Two track frames hang outside the hull of a small tracked carrier. This member passes through the hull near the front and holds both.

Positions are from the machine's middle, in mm:

- The hull's side sheets hold the member; their outer faces are at 240 each side.
- The track beams, 40 wide, are centred at 372 each side and are welded under the member.
- The track's idler sits 160 ahead of the member. A second support stands 635 behind.
- Inside the hull the member stands on the floor. An electrics plate rests on it, with M6 screws at 108 each side on its centre line.
- Room: 35 high, 60 fore and aft.

Loads: 6 kN upward at an idler when it hits a kerb, without permanent bending, and 2.6 kN fore and aft at each beam from the track's pull. Wet, muddy surroundings. 60 a year.

The kerb load grows by the lever: 6 kN x 795/635 = 7.5 kN at the beam. The beam's centre is 132 mm outside the hull, so the member sees 990 N m there.

A 50 x 30 x 3 tube laid flat fits the room and has a section modulus of about 3.8 cm³. That gives 260 MPa. S235 would yield, so the tube is S355. The track's pull bends it the stiff way and adds about 67 MPa, still under 355 if both come at once.

It is sawn to 784 mm, which brings the ends flush with the outer faces of the beams and gives the welds their full width. Two 9 mm holes in the top wall take M6 rivet nuts for the electrics plate. They are drilled after welding, with the plate as the template, because the weld heat moves the tube.

CAD program (FreeCAD, mm):

```python
"""Front cross member. Close behind the idlers: it takes 1.25 times an idler's load, and yields when that is 8 kN, seven times what the laden nose weighs on it."""

import FreeCAD as App
import Part
from FreeCAD import Vector

SIDES = (-1, 1)
RIVET_NUT_D = 9
TUBE = 30
CROSS_X = (185, 820)
CROSS_W = 50
CROSS_WALL = 3
CROSS_R = 6
TRACK_Y = 372
BEAM = 40
SHELF_SCREW_X, SHELF_SCREW_Y = (82, CROSS_X[0]), 108


def rounded_bar(width, height, radius, length):
    """Bar along Y, centred on the origin, with its four long edges rounded."""
    bar = Part.makeBox(width, length, height, Vector(-width / 2, -length / 2, -height / 2))
    long_edges = [e for e in bar.Edges if e.BoundBox.YLength > length / 2]
    return bar.makeFillet(radius, long_edges)


def make_rear_cross_member():
    """Tow straps and lashings go round the cross members, between hull and track."""
    length = 2 * (TRACK_Y + BEAM / 2)
    outer = rounded_bar(CROSS_W, TUBE, CROSS_R, length)
    inner = rounded_bar(CROSS_W - 2 * CROSS_WALL, TUBE - 2 * CROSS_WALL, CROSS_R - CROSS_WALL, length)
    return outer.cut(inner)


member = make_rear_cross_member()
for s in SIDES:
    position = Vector(SHELF_SCREW_X[1] - CROSS_X[0], s * SHELF_SCREW_Y, 0)
    member = member.cut(Part.makeCylinder(RIVET_NUT_D / 2, TUBE, position))

result = member
Part.show(result)
```
